Front cover over the electrics of a bearing heater, with its controls. Datum: the core's middle plane on the base; y rearwards, z up.

- Base: 420 mm wide, front edge at y = −395. Separate side walls close the ends.
- A ledge at z = 113.5 carries the rear edge; the housing behind starts at y = −55.
- A heat sink reaches z = 94 from y = −170 to −136.
- Keypad plate, 103 × 110 mm: centred at y = −231.6, z = 97.3 on the outer face, tilted 12.2° to the front. From its centre (right, up the slope):
  - M3 studs: (±44, ±49), (±13.25, −12.5)
  - 12.5 mm key caps: 0 and ±26.5 across, at −1 and −24
  - 3 mm lamps: (−40, 34), (−40, 18), (35, −35)
  - digits, 41 × 29 mm: (0, 26)
  - 12 mm probe socket: (−117, −12.5)
- The keypad plate guides the caps.
- Leaning load 400 N, above a stiffening rib fitted below.
- Grease and swarf; 400 yearly.

Base, keypad and ledge give three surfaces: an upright front, a slope and a level deck. One strip of 1.5 mm 304 stainless with two bends makes them all, without a seam where grease would collect. Laser and press brake suit 400 a year.

The keypad's plane decides the bends. Carried on, it meets the front at 62 mm height and the deck, 115 mm high, at y = −150. The deck's underside then rests on the ledge, and its rear edge stops 0.3 mm short of the housing. The heat sink stays clear below.

The plate guides the keys, so the shell must not touch them. Its key holes are 15.1 mm, which leaves 1.3 mm round each cap, and its lamp holes are 5.4 mm. The digits show through 47 × 31 mm. Six 3.4 mm holes take the studs, and one of 12.2 mm the socket.

The separate rib takes the leaning load, so the sheet can stay thin. How far it gives between its supports is to be tested.

The model, in build123d:

```python
"""Console shell. Front wall, slope and deck in one strip. Origin: on top of the base, under the middle of the core."""

import math
from build123d import *

SIDES = (-1, 1)
CLEAR = {3: 3.4, 4: 4.5, 5: 5.5, 6: 6.6, 8: 9, 10: 11}
WIDTH = 420
FRONT_Y = -395
BEND_R = 1.5
SHEET, SEAM = 1.5, 0.3
NOSE_H, DECK_H, CREASE_Y = 62, 115, -150
POST_FRONT = -55
CONSOLE_LINE = [(FRONT_Y, 0), (FRONT_Y, NOSE_H), (CREASE_Y, DECK_H), (POST_FRONT - SEAM, DECK_H)]
SLOPE_ANGLE = math.degrees(math.atan2(DECK_H - NOSE_H, CREASE_Y - FRONT_Y))
SLOPE = Location((0, CREASE_Y, DECK_H), (SLOPE_ANGLE, 0, 0))
KEYPAD_AT = (0, -83.5)
DISPLAY_SIZE = (47, 31)
DISPLAY_Y = 26
ROW_PITCH = 16
KEY_D = 12.5
KEY_PLAY = 0.6
KEY_PITCH, KEY_ROWS = 26.5, (-1, -24)
KEYS = [(k * KEY_PITCH, y) for y in KEY_ROWS for k in (-1, 0, 1)]
LAMPS, LAMP_D = [(-40, DISPLAY_Y + ROW_PITCH / 2), (-40, DISPLAY_Y - ROW_PITCH / 2), (35, -35)], 3
KEYPAD_STUDS = [(s * x, y) for s in SIDES for x, y in ((44, 49), (KEY_PITCH / 2, sum(KEY_ROWS) / 2), (44, -49))]
SHELL_PLAY = 2
SOCKET_AT = (-117, -96)
SOCKET_HOLE = 12.2


def other_face(line, thickness):
    """The corners of a folded sheet's second face; the metal lies to the right of the line."""
    ways = [(Vector(b) - Vector(a)).normalized() for a, b in zip(line, line[1:])]
    rights = [Vector(way.Y, -way.X) for way in ways]
    points = [Vector(p) + (a + b) * thickness / (1 + a.dot(b)) for p, a, b in zip(line, rights[:1] + rights, rights + rights[-1:])]
    return [(p.X, p.Y) for p in points]


def folded(line, thickness, radius=BEND_R):
    """The section of a folded sheet with its bends; the metal lies to the right of the line."""
    other = other_face(line, thickness)
    with BuildSketch(mode=Mode.PRIVATE) as section:
        Polygon(*other, *line[::-1], align=None)
        for k in range(1, len(line) - 1):
            turn = (Vector(line[k]) - Vector(line[k - 1])).cross(Vector(line[k + 1]) - Vector(line[k])).Z
            outer, inner = (line[k], other[k]) if turn < 0 else (other[k], line[k])
            fillet(section.vertices().sort_by_distance((*inner, 0))[0], radius)
            fillet(section.vertices().sort_by_distance((*outer, 0))[0], radius + thickness)
    return section.sketch


def keypad_openings(window, play=0):
    with BuildSketch(mode=Mode.PRIVATE) as openings:
        with Locations((0, DISPLAY_Y)):
            Rectangle(*window)
        with Locations(KEYS):
            Circle((KEY_D + KEY_PLAY + play) / 2)
        with Locations(LAMPS):
            Circle((CLEAR[LAMP_D] + play) / 2)
    return openings.sketch


with BuildPart() as shell:
    extrude(Plane.YZ * folded(CONSOLE_LINE, SHEET), WIDTH / 2, both=True)
    with BuildSketch(Plane(SLOPE)):
        with Locations(KEYPAD_AT):
            add(keypad_openings(DISPLAY_SIZE, SHELL_PLAY))
            with Locations(KEYPAD_STUDS):
                Circle(CLEAR[3] / 2)
        with Locations(SOCKET_AT):
            Circle(SOCKET_HOLE / 2)
    extrude(amount=2 * SHEET, both=True, mode=Mode.SUBTRACT)

result = shell.part
```
